A welding torch's live copper neck must be pressed on a contact in a collision sensor. This part does the pressing, from outside the insulation. Distances are ahead of the sensor's face.

- An insulating sleeve surrounds the neck. Its Ø35.8 collar ends at 0.5 and takes the thrust; its Ø22.9 barrel runs on to 26.
- The thrust is 6 kN. The sensor has four M4 threads at radius 21.5, at 30°, 150°, 210° and 330°.
- The part is slid on from the neck's tip. The bare neck is Ø16, with a 26° bend of R 70.
- An insulating cap, Ø22.9, is bonded 8 deep into the front end.
- The clip of a blow-off hose needs an M5 thread on the side, with a second one a quarter turn away.
- Spatter and heat. 400 a year.

Four M4 screws share the 6 kN, 1.5 kN each. The holder stands 0.5 off the sensor, so all of it goes into the sleeve's collar. Over that ring, Ø24 to Ø35.8, it makes about 11 MPa, which suits an insulator.

The Ø23 bore fits barrel and cap, and must also pass the bend. Over the holder's length of 63.5, the bent Ø16 neck takes up about 22 mm, so it just slides through. A much longer holder would jam.

I turn it from 6061-T6: Ø50 at the rear for the screws, then a cone down to Ø32 that keeps the torch slim. The screw heads sit 8 ahead of the sensor's face, in Ø10 seats sunk from the front. The seats lie 1 mm outside the screws, so they open through the side with a blunt edge, not a thin sliver. Two M5 threads take the hose clip.

The model, in CadQuery:

```python
"""Neck holder, along z. The sensor's face, from which the brief measures, is at z = 240."""

import math
import cadquery as cq

PITCH = {5: 0.8}  # ISO 261
CLEAR = {4: 4.5}  # ISO 273
HEAD = {5: (8.5, 4)}  # ISO 4762: head, key


def polar(r, angle, u=0, v=0):
    return u + r * math.cos(math.radians(angle)), v + r * math.sin(math.radians(angle))


def tap(d, depth):
    """A threaded hole with its core hole, from the origin down along -z."""
    r = d / 2
    core, drilled = r - PITCH[d] / 2, depth + 2 * PITCH[d]
    return (
        cq.Workplane("XZ")
        .polyline([(0, 0), (r, 0), (r, -depth), (core, -depth), (core, -drilled), (0, -drilled - 0.36 * core)])
        .close()
        .revolve(360, (0, 0, 0), (0, 1, 0))
    )


SENSOR_FRONT = 240
HOLDER_FRONT = 304
NECK_SLEEVE_D = 23
HOLDER_REAR = SENSOR_FRONT + 0.5
HOLDER_R = 25
HOLDER = [
    (NECK_SLEEVE_D / 2, HOLDER_REAR + 0.5),
    (NECK_SLEEVE_D / 2 + 0.5, HOLDER_REAR),
    (HOLDER_R, HOLDER_REAR),
    (HOLDER_R, 260),
    (16, HOLDER_FRONT),
    (NECK_SLEEVE_D / 2 + 0.5, HOLDER_FRONT),
    (NECK_SLEEVE_D / 2, HOLDER_FRONT - 0.5),
]
NECK_ANGLES, SCALLOP_R, SCALLOP_D = (30, 150, 210, 330), 22.5, 10  # the screws' seats lie a little outside them, so that they open through the side with a blunt edge
NECK_SCREW_R, NECK_SCREW_D, NECK_GRIP = 21.5, 4, 8
NECK_SCREW_LEVEL = SENSOR_FRONT + NECK_GRIP
HOLDER_SCREW_D, HOLDER_SCREW_LENGTH, HOLDER_SCREW_Z = 5, 6, 251  # takes the clip of a blow-off hose
HOLDER_SCREW_LEVEL = HOLDER_R - 1

holder = cq.Workplane("XZ").polyline(HOLDER).close().revolve(360, (0, 0, 0), (0, 1, 0))

# open seats of the M4 heads
seats = (
    cq.Workplane("XY", origin=(0, 0, NECK_SCREW_LEVEL))
    .pushPoints([polar(SCALLOP_R, a) for a in NECK_ANGLES])
    .circle(SCALLOP_D / 2)
    .extrude(HOLDER_FRONT - NECK_SCREW_LEVEL)
)

# holes for M4
holes = (
    cq.Workplane("XY", origin=(0, 0, SENSOR_FRONT))
    .pushPoints([polar(NECK_SCREW_R, a) for a in NECK_ANGLES])
    .circle(CLEAR[NECK_SCREW_D] / 2)
    .extrude(NECK_GRIP)
)

# seat and thread of the hose clip's screw
clip_seat = (
    cq.Workplane("XZ", origin=(0, HOLDER_R, HOLDER_SCREW_Z))
    .circle((HEAD[HOLDER_SCREW_D][0] + 1.5) / 2)
    .extrude(HOLDER_R - HOLDER_SCREW_LEVEL)
)
clip_thread = (
    tap(HOLDER_SCREW_D, HOLDER_SCREW_LENGTH + 1.5 * PITCH[HOLDER_SCREW_D] + 0.5)
    .rotate((0, 0, 0), (1, 0, 0), -90)
    .translate((0, HOLDER_SCREW_LEVEL, HOLDER_SCREW_Z))
)

# second thread for the hose clip
second_thread = (
    tap(HOLDER_SCREW_D, 7)
    .rotate((0, 0, 0), (0, 1, 0), -90)
    .translate((-HOLDER_R, 0, HOLDER_SCREW_Z))
)

result = holder.cut(seats).cut(holes).cut(clip_seat).cut(clip_thread).cut(second_thread)
```
